The back of a folding quadcopter closes over its electronics, whose plugs reach z 64.8, and stops its arms. Dimensions are in mm from the middle of the hinges, x left, y aft, z up from the ground: the lower half meets it at z 45, with 1.7 screws from below at (±25, −70.5) and (±38.1, ±44.4); the arms' tops turn at z 53.4 about (±53, ±63), under screw heads 7 across, and must stop 36° beyond straight sideways when open, and 1° (front) or 7.5° (rear) inboard when folded. A removable sensor turret 32 wide sits on z 65.8 from y −63.5 to −17, its two side hooks catching at z 61.2, with a 6 mm motor at (0, −48.1) and a 9 × 2.6 plug at (0, −21.5) reaching through, the plug into an 11 × 4.6 socket that is glued into this part; a nose piece with headlamps fits in front, its two tabs, 1.2 thick, clamped between the halves by the front pair of screws, and the battery latches in the tail; 50,000 a year.

I mould it in ABS, 1.2 mm thick, pulled upward from the seam, and paint it. Four hollow ears reach out over the hinges. The ends of their walls are the arms' stops, which saves separate pieces; they lean 3° because the mould's halves shut on each other there.

Inside each ear a collar with a 7.2 mm bore surrounds the hinge screw's head and steadies the post below it. The six closing screws cut their own threads in bosses tied to the walls by ribs or webs. The pilots end at z 52: they are 7 mm deep in the ears and 5.8 in front, where the bosses stop 1.2 short of the seam for the nose piece's tabs.

The turret's seat is sunk into the spine with 0.16 mm of play all round at its floor, which the draft widens to at most 0.35 at the rim, so the seat's walls locate it. Windows let hooks and motor through, and one of 11.1 × 4.7 holds the plug's socket. Beside each hook window a short keeper reaches down to z 61.2, which gives the hook an edge to catch under. At the tail the opening is stepped, wide for the battery and narrower for the rails on its lid, so the pack can't go in upside down.

The model, in build123d:

```python
"""Upper shell."""

from functools import cache
from math import atan2, cos, degrees, radians, sin, tan
from build123d import *

def both(*points):
    """The points, each with its mirror image on the right side."""
    return [(side * p[0], *p[1:]) for p in points for side in SIDES]


def polar(radius, angle, about=(0, 0)):
    return (about[0] + radius * cos(radians(angle)), about[1] + radius * sin(radians(angle)))


CUT = Mode.SUBTRACT
SIDES = (1, -1)  # left, right
WALL = 1.2
DRAFT, LEAD_IN = 1.5, 0.3
SHUT_OFF = 3  # edges along which a mould's halves shut on each other lean so much
COVE, ROOT = WALL / 2, WALL / 4  # radii between walls, and at the roots of ribs and bosses
SHELL_PILOT = 1.35
SHELL_BOSS = 3.9
SEAM = 45
BELLY_FRONT = -43
NOSE, NOSE_CORNER, CHEEK, FLANK = (0, -93.8), (18.5, -90.8), (30, -75.5), (32.5, -52)
SHOULDER, WAIST, HIP, TAIL_CORNER, TAIL = (33.2, -27.5), (25.8, -17.5), (23.8, 15), (21, 56), (0, 58)
CORNER, WAIST_EDGE = 2.6, 1.0
BACK = [
    (-96, 62.2, 19.3, 0.8, 28.0, 59.4, 61.7),
    (-74, 66.2, 17.7, 1.3, 30.5, 62.2, 65.6),
    (-52, 68.1, 16.1, 1.4, 32.8, 63.8, 67.4),
    (-30, 69.2, 14.6, 1.4, 33.6, 64.5, 68.4),
    (-8, 69.6, 13.0, 1.2, 32.8, 64.8, 68.6),
    (14, 69.3, 11.3, 0.8, 31.0, 64.2, 68.3),
    (36, 67.8, 9.7, 0.5, 29.0, 62.4, 66.8),
    (59, 63.8, 8.5, 0.3, 27.0, 60.3, 63.6),
]
BEVEL, SHOULDER_ROUND = 2.8, 4.8
PANEL_NOSE, PANEL_END, PANEL_ROUND, PANEL_EDGE = (19.1, -97), 34, 8.3, 1.4
BROW, BROW_HALF, NOSE_BACK = 59, 17.6, -74.4
NOSE_FACE = -90.2
CHIN = [(NOSE_FACE, 50.6), (-87, 47.2), (NOSE_BACK - 0.1, 43.9)]  # y, z
LAMP_Z = 54.4
NOSE_SCREWS = both((25, -70.5))
HINGE_X, HINGE_Y, EAR_SWEEP = 53, 63, 36
EAR_R = 9.9
EAR_LENGTH = 48
EAR_TOP = 57
EAR_UNDER = 53.6
EAR_ROOT, PAST_SEAM = 0.5, 2  # the radius between ear and flank, drawn on past the seam; a sharp corner would crack
ENDS = FRONT, REAR = -1, 1
CORNERS = [(end, side) for end in ENDS for side in SIDES]
HINGES = [(side * HINGE_X, end * HINGE_Y) for end, side in CORNERS]
EAR_RISE = {FRONT: 1.5, REAR: 3.6}
FOLDED = {FRONT: 1, REAR: 7.5}  # how far a folded arm points inboard
FOLD = {end: 90 + EAR_SWEEP + FOLDED[end] for end in ENDS}
EAR_SCREW = (23, -6.3)  # along and across each ear, where a screw ties the shells
EAR_SCREWS = [(side * (HINGE_X - x), end * (HINGE_Y - y)) for x, y in [polar(EAR_SCREW[0], EAR_SWEEP, polar(EAR_SCREW[1], EAR_SWEEP - 90))] for end, side in CORNERS]
HINGE_FLANGE = 7
TUNNEL_HALF = 18.2
TUNNEL_FLOOR = 27.2
TUNNEL_TOP = 54.2
ARM_Z, ARM_H, ARM_LENGTH, ARM_EDGE = 45.2, 8.2, 48.5, 0.9
KNUCKLE_R, BEAM_TIP, LUG = 9.5, 7.3, 4.8
TURRET_Y = -38.5
TURRET_Z = 65.8
BASE_HALF = 16
BASE_FRONT = -25
BASE_BACK = 21.5
BASE_CORNER = 8
TAB = (-7.2, 3.8)
HOOK = 0.95
HOOK_Z = 61.2
MODULE = 0.4
PINION_TEETH = 12
WHEEL_TEETH = 36
PINION_AT = (0, -MODULE * (PINION_TEETH + WHEEL_TEETH) / 2)
GEARMOTOR_D = 6
MOTOR_WAY = (6.2, PINION_AT[1])
TURRET_PLUG_AT, TURRET_PLUG = (0, 17), (9, 2.6)
PACK_SEAM = 50.2
PACK_LID = 1.0
PACK_RAIL = 12


def oblong(x0, x1, y0, y1, radius=0.0):
    with BuildSketch() as sketch:
        with Locations(((x0 + x1) / 2, (y0 + y1) / 2)):
            if radius:
                RectangleRounded(abs(x1 - x0), abs(y1 - y0), radius)
            else:
                Rectangle(abs(x1 - x0), abs(y1 - y0))
    return sketch.sketch


def centred(width, length, radius=0.0, at=(0, 0)):
    return oblong(at[0] - width / 2, at[0] + width / 2, at[1] - length / 2, at[1] + length / 2, radius)


def outline(points, radius=0.0):
    with BuildSketch() as sketch:
        with BuildLine():
            Polyline(*points, close=True)
        make_face()
        if radius:
            fillet(sketch.vertices(), radius)
    return sketch.sketch


def disc(d):
    with BuildSketch() as sketch:
        Circle(d / 2)
    return sketch.sketch


def pad(sketch, start, end, draft=0.0, mode=Mode.ADD, plane=Plane.XY):
    """Extrudes a sketch from one level over the plane to another; it narrows on the way by the draft."""
    face, way = (plane.offset(start) * sketch).face(), plane.z_dir * (end - start)
    solid = Solid.extrude(face, way)
    if draft:
        walls = [f for f in solid.faces() if abs(f.normal_at().dot(plane.z_dir)) < 0.5]
        solid = solid.draft(walls, Plane(face.center(), z_dir=way), draft)
    add(solid, mode=mode)


def post(places, d, start, end, draft=0.0, mode=Mode.ADD, plane=Plane.XY):
    """Round bosses or holes, d across at the start."""
    way, length = plane.z_dir * (1 if end > start else -1), abs(end - start)
    with Locations(*[Plane(plane.from_local_coords((*p[:2], start)), x_dir=plane.x_dir, z_dir=way) for p in places]):
        stand = (Align.CENTER, Align.CENTER, Align.MIN)
        if draft:
            Cone(d / 2, d / 2 - length * tan(radians(draft)), length, align=stand, mode=mode)
        else:
            Cylinder(d / 2, length, align=stand, mode=mode)


def lead_in(places, d, level, way, plane=Plane.XY):
    """Chamfers the mouth of a bore that runs from a level up (1) or down (-1)."""
    post(places, d + 2 * LEAD_IN, level, level + way * (LEAD_IN + 0.1), 45, CUT, plane)


def sharp_edges(part, inside=True):
    """The sharp inside corners of a part, or its sharp outside edges."""
    sides = {}
    for face in part.faces():
        for edge in face.edges():
            sides.setdefault(edge, []).append((face.normal_at(edge @ 0.5), edge % 0.5))
    pairs = [(edge, *both_sides) for edge, both_sides in sides.items() if len(both_sides) == 2]
    return ShapeList(edge for edge, (a, along), (b, _) in pairs if a.get_angle(b) > 40 and (a.cross(along).dot(b) > 0) == inside)


def lying_at(edges, level, plane=Plane.XY):
    """Those of the edges that lie at a level over the plane."""
    return [e for e in edges if all(abs(plane.to_local_coords(e @ t).Z - level) < 0.01 for t in (0, 0.5, 1))]


def hollow(sketch, start, end, draft, radius=COVE, plane=Plane.XY):
    """Cuts a pocket whose floor meets its walls in a radius."""
    with BuildPart(mode=Mode.PRIVATE) as room:
        pad(sketch, start, end, draft, plane=plane)
        fillet(lying_at(room.edges(), end, plane), radius)
    add(room.part, mode=CUT)


def mirrored(p):
    return (-p[0], p[1])


def inward(points, inset):
    """The points of one side of an outline, from the middle of the nose to the middle of the tail, moved in."""
    run = [Vector(p) for p in (mirrored(points[1]), *points, mirrored(points[-2]))]
    normals = [(b - a).normalized().rotate(Axis.Z, 90) for a, b in zip(run, run[1:])]
    return [tuple(p + (m + n) * (inset / (1 + m.dot(n))))[:2] for p, m, n in zip(run[1:], normals, normals[1:])]


@cache
def plan(inset=0.0, ahead=True, behind=True):
    """The fuselage seen from above, at the seam. Without one of its two halves it runs on wide there."""
    nose, corner, cheek, flank, shoulder, waist, hip, rump, tail = inward([NOSE, NOSE_CORNER, CHEEK, FLANK, SHOULDER, WAIST, HIP, TAIL_CORNER, TAIL], inset)
    wide = (2 * shoulder[0] - waist[0], 2 * shoulder[1] - waist[1])
    first, last = corner if ahead else (wide[0], -110), rump if behind else (wide[0], 70)
    with BuildSketch() as sketch:
        with BuildLine():
            for side in (tuple, mirrored):
                if ahead:
                    Line(side(corner), side(cheek))
                    ThreePointArc(side(cheek), side(flank), side(shoulder))
                else:
                    Line(side(first), side(wide))
                if behind:
                    Line(side(shoulder if ahead else wide), side(waist))
                    ThreePointArc(side(waist), side(hip), side(rump))
                else:
                    Line(side(shoulder), side(last))
            for end, middle, shaped in ((first, nose, ahead), (last, tail, behind)):
                ThreePointArc(mirrored(end), middle, end) if shaped else Line(mirrored(end), end)
        make_face()
        in_waist = lambda v: abs(v.Y - waist[1]) < 0.01
        corners = [v for v in sketch.vertices() if behind or v.Y < flank[1]]
        fillet([v for v in corners if not in_waist(v)], CORNER - inset)
        if behind:
            fillet(sketch.vertices().filter_by(in_waist), CORNER + inset)
    return sketch.sketch


def back_section(row, wall):
    y, top, spine, drop, half, shoulder, floor = row
    ridge, foot = (spine, top), (spine + BEVEL, top - drop)
    if wall:
        ridge, foot = (spine - 0.5, floor - wall), (foot[0], min(foot[1], floor - 0.15) - wall)
    start, end = (half - SHOULDER_ROUND - wall / 4, shoulder - wall), (half - wall, shoulder - SHOULDER_ROUND - 1)
    knee = (end[0], start[1] + (end[0] - start[0]) * (start[1] - foot[1]) / (start[0] - foot[0]))
    low = (end[0], SEAM - 3)
    at = lambda p, side: (side * p[0], y, p[1])
    with BuildLine() as line:
        Line(at(ridge, -1), at(ridge, 1))
        Line(at(low, -1), at(low, 1))
        for side in SIDES:
            Polyline(at(ridge, side), at(foot, side), at(start, side))
            Bezier(at(start, side), at(knee, side), at(end, side))
            Line(at(end, side), at(low, side))
    return Face(Wire(line.edges()))


@cache
def hull(wall=0.0):
    """The fuselage from a little under the seam, solid; with a wall, the room in it."""
    low, inset = SEAM - PAST_SEAM, wall - PAST_SEAM * tan(radians(DRAFT))
    with BuildPart() as part:
        loft([back_section(row, wall) for row in BACK])
        pad(plan(inset, ahead=False), low, 74, DRAFT, Mode.INTERSECT)
        walls = [f for f in part.faces() if f.geom_type != GeomType.BSPLINE and abs(f.normal_at().Z) < 0.1 and f.center().Y > BELLY_FRONT]
        rims = [e for f in walls for e in f.edges()]
        fillet([e for e in rims if sum(e.is_same(other) for other in rims) == 1 and e.center().Z > EAR_TOP], WAIST_EDGE / 2 if wall else WAIST_EDGE)
        pad(plan(inset, behind=False), low, 74, DRAFT, Mode.INTERSECT)
    return part.part


def spine_panel():
    """The sunk panel along the spine."""
    half, y = PANEL_NOSE
    lean = degrees(atan2(half - PANEL_ROUND, PANEL_END - y))
    with BuildSketch() as shape:
        with BuildLine():
            ends = [polar(PANEL_ROUND, a, (0, PANEL_END)) for a in (lean, 90, 180 - lean)]
            Polyline(ends[0], (half, y), (-half, y), ends[2])
            ThreePointArc(*ends)
        make_face()
    with BuildPart() as part:
        with BuildSketch(Plane.YZ):
            with BuildLine():
                floor = Spline(*[(row[0], row[6]) for row in BACK])
                Polyline(floor @ 1, (BACK[-1][0], 74), (BACK[0][0], 74), floor @ 0)
            make_face()
        extrude(amount=25, both=True)
        pad(shape.sketch, 60, 73, mode=Mode.INTERSECT)
        chamfer([e for e in part.edges() if e.bounding_box().max.Z < 72 and e.center().Y > y + 2], PANEL_EDGE)
    return part.part


def at_ears(feature, *args):
    """A feature drawn in an ear's own axes (x toward the fuselage), at all four corners."""
    shapes = []
    for end in ENDS:
        shape = feature(end, *args).moved(Location((HINGE_X, -HINGE_Y, 0), (0, 0, 180 - EAR_SWEEP)))
        shape = shape.mirror(Plane.XZ) if end == REAR else shape
        shapes += [shape, shape.mirror(Plane.YZ)]
    return shapes


def ear_plan(inset=0.0):
    r = EAR_R - inset
    with BuildSketch() as sketch:
        with BuildLine():
            Polyline((0, r), (EAR_LENGTH + inset, r), (EAR_LENGTH + inset, -r), (0, -r))
            ThreePointArc((0, r), (-r, 0), (0, -r))
        make_face()
    return sketch.sketch


def ear(skin, rise, wall):
    """An ear from the seam to its skin, which curves away toward the fuselage; with a wall, the room in it."""
    up = 1 if skin > SEAM else -1
    level, far = skin - up * wall, EAR_LENGTH + 3
    with BuildPart() as part:
        with BuildSketch(Plane.XZ):
            with BuildLine():
                Bezier((2, level), (26 if up > 0 else 8, level), (far, level + rise))
                Polyline((far, level + rise), (far, SEAM - up * 5), (-12, SEAM - up * 5), (-12, level), (2, level))
            make_face()
        extrude(amount=12, both=True)
        pad(ear_plan(wall), SEAM - up * bool(wall), SEAM + up * 20, 1, Mode.INTERSECT)
        fillet([e for e in part.edges() if up * (e.center().Z - level) > -0.1 and e.bounding_box().size.X > 1], COVE if wall else 0.9)
    return part.part


def upper_ear(end, wall=0.0):
    return ear(EAR_TOP, EAR_RISE[end], wall)


def ear_web(end):
    """Ties the upper ear's screw boss to its wall."""
    x, y = EAR_SCREW
    with BuildPart() as part:
        pad(oblong(x - 1.2, x + 1.2, y, -EAR_R), EAR_TOP + 3, SEAM, 0.6)
    return part.part


def arm_room(end):
    """What an arm sweeps under its ear. The ends of the ear's two walls stop it, open and folded."""
    ease = (ARM_Z + ARM_H - ARM_EDGE - SEAM) * tan(radians(SHUT_OFF - 1))  # they lean more than the arm, and meet it near their root
    flank = lambda x: tuple(Vector(x, beam_half(x) + 0.03 + ease).rotate(Axis.Z, FOLD[end] - 180))[:2]
    with BuildSketch() as sweep:
        add(outline([(LUG + 0.2 + ease, 13), (-13, 13), (-13, -13), flank(26), flank(0), (LUG + 0.2 + ease, 5)]))
    with BuildPart() as part:
        pad(sweep.sketch, SEAM, EAR_UNDER, SHUT_OFF)
    return part.part


def lamp_plane(side):
    """On a corner of the nose, looking out through the headlamp."""
    a, b = Vector(side * NOSE_CORNER[0], NOSE_CORNER[1]), Vector(side * CHEEK[0], CHEEK[1])
    along = (b - a).normalized() * side
    out = Vector(along.Y, -along.X)
    return Plane((a + b) / 2 + Vector(0, 0, LAMP_Z) - out * (LAMP_Z - SEAM) * tan(radians(DRAFT)), x_dir=along, z_dir=out)


def behind_facet(depth, x=None, y=None):
    """The point at a depth behind the left corner of the nose, at a given x or y."""
    plane = lamp_plane(1).offset(-depth)
    run = (y - plane.origin.Y) / plane.x_dir.Y if x is None else (x - plane.origin.X) / plane.x_dir.X
    return tuple(plane.origin + plane.x_dir * run)[:2]


def nose_room(play=0.0):
    """The front of the fuselage, which the nose insert takes."""
    low = SEAM - 4
    at_seam, at_brow = ((z - low) * tan(radians(SHUT_OFF)) + play for z in (SEAM, BROW))
    back, half, depth = NOSE_BACK - 0.1 + at_seam, BROW_HALF + 0.1 - at_brow, WALL + 0.3 + at_brow
    corner = [(half, -98), behind_facet(depth, x=half), behind_facet(depth, y=back), (35, back), (35, -98)]
    with BuildPart() as part:
        pad(oblong(-35, 35, -98, back), low, BROW - 0.1 + play, SHUT_OFF)
        for side in SIDES:
            pad(outline([(side * x, y) for x, y in corner]), low, 70, SHUT_OFF)
    return part.part


def tail_opening(upper):
    """The battery's way through either shell. Above, it steps in to the lid's rails."""
    half, rails = TUNNEL_HALF + 0.9, PACK_RAIL + 1.4
    with BuildPart() as part:
        pad(oblong(-half, half, 50, 62), SEAM, PACK_SEAM + PACK_LID + 0.3 if upper else TUNNEL_FLOOR - 0.1, SHUT_OFF)
        if upper:
            pad(oblong(-rails, rails, 50.5, 61.5), SEAM, TUNNEL_TOP, SHUT_OFF)
    return part.part


def beam_half(x):
    return KNUCKLE_R + (BEAM_TIP - KNUCKLE_R) * x / ARM_LENGTH


def base_plan(inset=0.0):
    r = BASE_HALF - inset
    with BuildSketch() as sketch:
        with BuildLine():
            waist = BASE_FRONT + BASE_HALF
            ThreePointArc((-r, waist), (0, BASE_FRONT + inset), (r, waist))
            Polyline((r, waist), (r, BASE_BACK - inset), (-r, BASE_BACK - inset), (-r, waist))
        make_face()
        fillet(sketch.vertices().group_by(Axis.Y)[-1], BASE_CORNER - inset)
    return sketch.sketch


def turret_windows():
    """What the turret passes through in the upper shell."""
    slots = [oblong(side * (BASE_HALF - WALL - HOOK - 0.2), side * (BASE_HALF + 0.1), TAB[0] - 0.2, TAB[1] + 0.2) for side in SIDES]
    return [*slots, centred(2 * MOTOR_WAY[0] + 3, GEARMOTOR_D + 3, 3, PINION_AT), centred(TURRET_PLUG[0] + 2.1, TURRET_PLUG[1] + 2.1, at=TURRET_PLUG_AT)]


with BuildPart() as room:
    add(hull(WALL))
    fillet([e for e in sharp_edges(room, False) if e.center().Z > BROW and e.center().Y < CHIN[1][0] - 1], COVE)  # behind the brow
    pad(Pos(0, TURRET_Y) * base_plan(-WALL - 0.4), 74, TURRET_Z - WALL, DRAFT, CUT)  # under the turret's seat
    fillet(room.edges(Select.NEW), ROOT)
    add(at_ears(upper_ear, WALL))
    for screws, top, foot in ((NOSE_SCREWS, 68, SEAM + WALL), (EAR_SCREWS, EAR_TOP + 3, SEAM)):
        post(screws, SHELL_BOSS + 0.4, top, foot, 0.6, CUT)
    add(at_ears(ear_web), mode=CUT)
    for x, y in NOSE_SCREWS:  # a rib ties each boss to the wall
        pad(oblong(x, x * 1.5, y - 0.7, y + 0.7), 68, SEAM + 3, 0.6, CUT)
with BuildPart() as shell:
    add(hull())
    add(spine_panel(), mode=CUT)
    add(at_ears(upper_ear))
    fillet([e for e in sharp_edges(shell) if abs(e.center().X) > PANEL_NOSE[0] and e.center().Z > SEAM + 0.1], EAR_ROOT)
    split(bisect_by=Plane.XY.offset(SEAM))
    add(room.part, mode=CUT)
    add(at_ears(arm_room) + [nose_room(0.1), tail_opening(True)], mode=CUT)
    # Collars that steady the hinge posts by their screws' heads
    post(HINGES, HINGE_FLANGE + 2.6, EAR_TOP - WALL / 2, EAR_UNDER)
    fillet(shell.edges(Select.NEW), ROOT)
    for at in HINGES:
        hollow(Pos(*at) * disc(HINGE_FLANGE + 0.2), EAR_UNDER, EAR_TOP - WALL, 0)
    lead_in(HINGES, HINGE_FLANGE + 0.1, EAR_UNDER, 1)
    post(NOSE_SCREWS + EAR_SCREWS, SHELL_PILOT + 0.05, SEAM, SEAM + 7, 0.7, CUT)
    # The turret's seat, with room for the vestige of its gate, and ways for its motor, plug and hooks
    pad(Pos(0, TURRET_Y) * base_plan(-0.35), 73, TURRET_Z, DRAFT, CUT)
    pad(centred(4, 1.6, 0.5, (0, TURRET_Y + BASE_BACK)), 73, TURRET_Z, DRAFT, CUT)
    for side in SIDES:  # keepers for the hooks
        pad(oblong(side * (BASE_HALF + 0.15), side * (BASE_HALF + 1.25), TURRET_Y + TAB[0] + 0.4, TURRET_Y + TAB[1] - 0.4), TURRET_Z - WALL / 2, HOOK_Z)
    for window in turret_windows():
        pad(Pos(0, TURRET_Y) * window, TURRET_Z - WALL - 1, TURRET_Z + 0.01, mode=CUT)

result = shell.part
```
